- Connects one pole of an AA cell to a lead in a toy's battery tray. The same piece serves a plus and a minus pole: two per toy, 400,000 a year.
- Datum: top of the tray's floor, on the cell's centre line. The cell's axis is 7.15 mm up; its plus pole is up to 5.5 mm across.
- The end wall behind it rises to 17.2 mm. With a 50.3 mm cell in, the wall is 0.98 mm from the pole.
- The floor is 1.4 mm thick and has two slots, 0.4 mm wide, from 4.1 to 6.55 mm either side of the centre line.
- At the plus pole two plastic ribs, up to 14 mm high and 1.2 thick, stand 5.7 mm apart in front of the wall, reach 2.18 mm out from it and keep a reversed cell off.
- The lead is soldered on below the floor.
- Up to 1 A; contact force 1 to 3 N. Studs 1.8 mm high before the slots keep it upright.

Spring, conductor, solder tag and fixing can all be one stamping. I take 0.35 mm stainless spring strip, nickel plated so that it solders and keeps a clean contact.

The frame is 13 mm wide and stands flat against the end wall, its top 0.2 mm below the wall's. A finger 3 mm wide and 9 long hangs from the upper part. It is bent to a free lean of 10 degrees, as the model shows it, and leans out by about 4 with a 50.3 mm cell in place. That puts its tip 0.63 mm off the frame, which with the strip's own 0.35 mm fills the gap to the pole. Finger, legs and top bar bend together, at about 2.6 N/mm, and the cell presses the tip back by 0.95 mm. I estimate about 2.5 N, to be tested. Made with a free lean of only 4 degrees, the finger would not press on the pole at all.

AA cells run from 49.2 to 50.5 mm, and each end takes up half the difference. That needs a like spring at the cell's other end, so I ask the designer of the bridge contact there for the same finger: 3 mm wide, 10 degrees free, about 2.6 N/mm. The force is then 1.0 to 2.7 N over all lengths. A finger 5 mm wide with a free lean of 9 degrees is stiffer, at about 3.5 N/mm, and would give the shortest cell about 0.8 N, which is 0.2 too little. Even so the shortest cell has no margin, and one degree less of lean would cost it 0.4 N, so the finger is to be tested with the shortest and the longest cell. The free tip reaches 1.93 mm from the wall, still behind the ribs' 2.18, so a reversed cell doesn't touch it.

The slits beside the finger are 3 mm wide. The tray's two ribs have to pass through them, and have 0.45 mm to spare at the legs and 1.35 at the finger.

Two legs, 2 mm wide, go down through the floor. Each has a barb that stands out 0.4 mm and snaps under the floor's edge. The legs reach 4.5 mm below the top of the floor, which leaves a tag for the solder.

The barbs keep the contact from rising, and a shoulder on each leg keeps it from sinking. It stands out 0.4 mm, like the barb, from the top of the floor to 1.5 mm above it, and 0.35 mm of it rests on the floor beside the slot. Without shoulders, cells pushed in drag the contact down, at the minus pole by up to 5.4 mm, until the finger stands on the floor and misses the pole.

The model, in FreeCAD:

```python
"""End contact, its finger drawn free, as it is made."""

import math
import FreeCAD as App
import Part
from FreeCAD import Vector

THIN = 1.4
CELL_PITCH = 14.8
STRIP, FINGER_W, FINGER_L, FINGER_ANGLE, FINGER_BEND = 0.35, 3, 9, 10, 1.4  # battery contacts; the angle is the free lean
CONTACT_SLIT, CONTACT_LEG, CONTACT_TOP, CONTACT_TAIL, BARB = 3, 2, 2.5, 4.5, 0.4
SHOULDER, SHOULDER_H = 0.4, 1.5  # out from each leg, and up from the tray's floor
FINGER_ROOT = 14.5  # above the tray's floor


def polygon(corners):
    """A polygon; a third number rounds that corner."""
    points = [Vector(c[0], c[1], 0) for c in corners]
    starts, ends, arcs = [], [], []
    for i, corner in enumerate(corners):
        p = points[i]
        start = end = p
        arc = None
        if len(corner) > 2:
            r = corner[2]
            u = (points[i - 1] - p).normalize()
            v = (points[(i + 1) % len(points)] - p).normalize()
            angle = u.getAngle(v) / 2
            start = p + u * (r / math.tan(angle))
            end = p + v * (r / math.tan(angle))
            middle = p + (u + v).normalize() * (r / math.sin(angle) - r)
            arc = Part.Arc(start, middle, end).toShape()
        starts.append(start)
        ends.append(end)
        arcs.append(arc)
    edges = []
    for i, arc in enumerate(arcs):
        edges.append(Part.LineSegment(ends[i - 1], starts[i]).toShape())
        if arc:
            edges.append(arc)
    return Part.Face(Part.Wire(edges))


def rect(x0, x1, y0, y1, r=0):
    return polygon([(x, y, r) if r else (x, y) for x, y in ((x0, y0), (x1, y0), (x1, y1), (x0, y1))])


def both_sides(half):
    return [*half, *((-c[0], *c[1:]) for c in reversed(half) if c[0])]


def contact_width(cells):
    return (cells - 1) * CELL_PITCH + FINGER_W + 2 * (CONTACT_SLIT + CONTACT_LEG)


def contact_outline(cells):
    """x across, y up from the tray's floor. A barb on each leg catches under the floor, and a shoulder stands on it."""
    half, catch = contact_width(cells) / 2, -THIN - 0.05
    return both_sides([(half - 0.3, -CONTACT_TAIL, 0.5), (half + BARB, catch - 0.4), (half + BARB, catch), (half, catch),
                       (half, 0), (half + SHOULDER, 0), (half + SHOULDER, SHOULDER_H), (half, SHOULDER_H), (half, FINGER_ROOT + CONTACT_TOP, 1)])


def contact_flat(cells):
    """A contact without its bent fingers."""
    half = contact_width(cells) / 2
    up = Vector(0, 0, STRIP)
    flat = polygon(contact_outline(cells)).extrude(up)
    flat = flat.cut(rect(CONTACT_LEG - half, half - CONTACT_LEG, -CONTACT_TAIL - 1, 0).extrude(up))
    for k in range(cells):
        x = (k - (cells - 1) / 2) * CELL_PITCH
        flat = flat.cut(rect(x - FINGER_W / 2 - CONTACT_SLIT, x + FINGER_W / 2 + CONTACT_SLIT, -1, FINGER_ROOT + 0.8, 0.3).extrude(up))
        flat = flat.fuse(rect(x - FINGER_W / 2, x + FINGER_W / 2, FINGER_ROOT, FINGER_ROOT + 1).extrude(up))
    return flat.removeSplitter()


def finger(x):
    """A bent finger, its middle at x."""
    centre = Vector(x - FINGER_W / 2, FINGER_ROOT, STRIP + FINGER_BEND)  # of the bend: out from the back, and up
    lean = math.radians(FINGER_ANGLE)
    along = Vector(0, -math.cos(lean), math.sin(lean)) * FINGER_L

    def on_bend(r, angle):
        return centre + Vector(0, -math.sin(angle), -math.cos(angle)) * r

    inner, outer = [[on_bend(r, a) for a in (0, lean / 2, lean)] for r in (FINGER_BEND, FINGER_BEND + STRIP)]
    profile = Part.Wire([
        Part.Arc(*outer).toShape(),
        Part.LineSegment(outer[2], outer[2] + along).toShape(),
        Part.LineSegment(outer[2] + along, inner[2] + along).toShape(),
        Part.LineSegment(inner[2] + along, inner[2]).toShape(),
        Part.Arc(*reversed(inner)).toShape(),
        Part.LineSegment(inner[0], outer[0]).toShape(),
    ])
    return Part.Face(profile).extrude(Vector(FINGER_W, 0, 0))


cells = 1

part = contact_flat(cells)
for k in range(cells):
    part = part.fuse(finger((k - (cells - 1) / 2) * CELL_PITCH))

result = part.removeSplitter()
Part.show(result)
```
